- Closes a spare water port until an accessory is fitted there.
- All heights are from the end of the port's neck.
- Neck: bore 25.1 at the end, narrowing by 0.55° a side, with a lead-in that opens to 26.2.
- A ring nut seats on the neck and holds the plug down. Its lip has a hole of 24.8 mm and its underside is 5 up; below the lip the nut is 26.8 wide inside.
- Seal: an O-ring 20.5 x 2.5, shared with other parts of the product.
- Water at up to 0.48 bar lifts the plug with 23.5 N.
- A cover hangs 12 above the neck's end.
- Fresh or sea water, 10 to 30 °C, for years.
- 8,000 a year.

Sea water and a load of only 23.5 N point to polypropylene, injection moulded.

The O-ring sits on the spigot, in a groove 21.2 mm across at its floor, 7.3 mm below the neck's end. The bore there is 24.96, which leaves 1.88 mm for a 2.5 mm cord: a squeeze of about 25%. The spigot itself is 24.4, so it enters freely.

Two rims of 26.6 mm fill the height under the nut's lip, and the upper one takes the water's push. Between them the plug is cut back to 22 mm, and a hollow about 16.5 mm wide runs up from below. The wall there is about 2.8 mm instead of a solid lump that would sink and distort the sealing end.

Groove and rims cannot leave a mould along the axis. The tool therefore parts along it, and a slide forms the hollow. The price is a parting line across the groove, which must be kept free of flash.

The part in build123d (millimetres):

```python
"""Port plug."""

from build123d import *

BODY_R = 12.2


def turned(*profile):
    with BuildPart() as body:
        with BuildSketch(Plane.XZ):
            Polygon(*profile, align=None)
        revolve(axis=Axis.Z)
    return body.part


SPIGOT = [(BODY_R - 0.5, -11), (BODY_R, -10.5), (BODY_R, -9.1), (10.6, -8.9), (10.6, -5.7), (BODY_R, -5.5)]  # with its O-ring groove


def plug_core():
    return turned((0, -11), (8.4, -11), (8.2, 5), (0, 5))


with BuildPart() as plug:
    add(turned((0, -11), *SPIGOT, (BODY_R, -0.2), (13.3, 0), (13.3, 1.4), (11, 1.7), (11, 3.1), (13.3, 3.4), (13.3, 4.8), (11, 5.3),
               (10, 7.2), (1.4, 8), (0, 8)))
    add(plug_core(), mode=Mode.SUBTRACT)

result = plug.part
```
